- Job: anchors the two main screws of an end stop on a robot track, inside the H-shaped end beam under it.
- Datum: the beam's outer edge (y = 0) and the underside of its 11 mm top flange.
- The flange has two 17.5 mm holes at y = 93, 150 mm apart, for M16 screws of class 12.9.
- Room: the web's root radius ends at y = 75.3. A plate welded in later closes the beam from y = 112. There is 98 mm of height below the flange.
- Load: buffers push the stop with 36 kN, 130 mm above the beam. Tipping about the stop's outer edge, at y = 10, pulls each screw with about 28 kN.
- The inside cannot be reached once the beam is closed.
- Needed: 80 a year.

Nobody can hold a nut inside a closed beam, so the thread has to stay there by itself. The flange is only 11 mm thick, too little thread to tighten an M16 of class 12.9 fully. A bar welded under it gives 20 mm of thread, 1.25 diameters.

The bar is S355 flat, 35 x 20 mm, sawn to 226 mm and tapped through at 150 mm centres. One bar holds both threads, so their spacing is set before welding.

The width comes from the room. From y = 75.5 to 110.5 the bar clears the root radius, lies flat on the flange and leaves 1.5 mm to the closing plate. The screws sit in the middle of the width. Through holes let the tap run out and allow a screw to stand slightly proud.

CAD program (CadQuery, mm):

```python
"""Tapped bar. y counts from the beam's outer edge; z = 0 is the bar's underside, and its top, z = 20, lies against the flange."""

import cadquery as cq

SIDES = (1, -1)
STOP_W = 226
STOP_SCREW_X, STOP_SCREW_Y = 75, 93
STOP_HOLES = [(s * STOP_SCREW_X, STOP_SCREW_Y) for s in SIDES]
NUT_BAR_W = 35
NUT_BAR_T = 20

bar = (
    cq.Workplane("XY")
    .center(0, STOP_SCREW_Y)
    .rect(STOP_W, NUT_BAR_W)
    .extrude(NUT_BAR_T)
    .cut(cq.Workplane("XY").pushPoints(STOP_HOLES).circle(16 / 2).extrude(NUT_BAR_T))
)

result = bar
```
